- Joins the output of a robot's last reducer to the tool flange below it.
- Reducer: output face 74 mm across, eight M8 threads on circle 42, 12 mm deep, centring bore 20 mm. An O-ring in that face, between bore and threads, seals on this part.
- Tool flange: fits over this part with a cup 72 mm in bore and 6 mm deep, and is screwed on from the tool's side. Its tool face has a 31.5 mm recess, four M6 on circle 50 and a 6 mm pin hole on the same circle. No screw may break into these.
- Torque: 107 N m at peak, both ways. Load: 200 N downward.
- Height is precious, since it lowers the tool.
- 300 a year, indoors.

The heads of the reducer's M8 screws would cut into the tool's recess and threads, so they cannot sit in the flange. This disc takes them first, and the flange is then screwed to the disc.

It is turned from C45 and drilled. A thickness of 8 mm suffices because low-head M8 screws sink into seats 14 mm wide and 5.2 mm deep. On circle 42 these leave 2 mm of steel between neighbours. A 3 mm pilot enters the reducer's 20 mm bore, and the face round it stays plain for the O-ring.

Eight M5 threads for the flange lie on circle 63, turned 22.5° from the M8. There they miss the M8 seats by 5 mm and lie outside the tool's holes. At 107 N m each M5 must hold 107 / 0.0315 / 8 = 425 N by friction, which needs about 3 kN of clamping at a coefficient of 0.15. The outside is 72 mm, with 0.02 mm of play in the cup.

The part in OpenSCAD (millimetres):

```openscad
// Output hub.

$fn = 96;

LEAD_IN = 0.6;  // chamfer at the mouth of a seat
SLIP = 0.02;
J4_OUTPUT_CIRCLE = 42;
J4_OUTPUT_PILOT = 20;
OUTPUT_HUB_D = 72;
OUTPUT_HUB_T = 8;
OUTPUT_HUB_CIRCLE = 63;

TOOL_SCREW_SINK = 5.2;
SCREW_SEAT_D = 14;
SCREW_CLEARANCE = 9;  // M8
FLANGE_SCREW_D = 5;   // M5
PILOT_T = 3;
RIM_CHAMFER = 0.4;
eps = 0.01;

// Children evenly spaced on a circle.
module ring(d, count, first = 0) {
    for (k = [0 : count - 1])
        rotate([0, 0, first + 360 * k / count])
            translate([d / 2, 0, 0])
                children();
}

// Half section of the flange and its pilot, revolved about z.
module output_hub() {
    r = (OUTPUT_HUB_D - SLIP) / 2;
    pilot_r = (J4_OUTPUT_PILOT - SLIP) / 2;
    top = OUTPUT_HUB_T + PILOT_T;

    rotate_extrude($fn = 192)
        polygon([
            [0, 0],
            [r - LEAD_IN, 0],
            [r, LEAD_IN],
            [r, OUTPUT_HUB_T - RIM_CHAMFER],
            [r - RIM_CHAMFER, OUTPUT_HUB_T],
            [pilot_r, OUTPUT_HUB_T],
            [pilot_r, top - LEAD_IN],
            [pilot_r - LEAD_IN, top],
            [0, top]
        ]);
}

difference() {
    output_hub();

    ring(J4_OUTPUT_CIRCLE, 8) {
        // seats of the screws
        translate([0, 0, -eps])
            cylinder(d = SCREW_SEAT_D, h = TOOL_SCREW_SINK + eps);

        // screws
        translate([0, 0, -eps])
            cylinder(d = SCREW_CLEARANCE, h = OUTPUT_HUB_T + 0.5 + eps);
    }

    // screws of the flange
    ring(OUTPUT_HUB_CIRCLE, 8, 22.5)
        translate([0, 0, -eps])
            cylinder(d = FLANGE_SCREW_D, h = OUTPUT_HUB_T + 0.5 + eps);
}
```
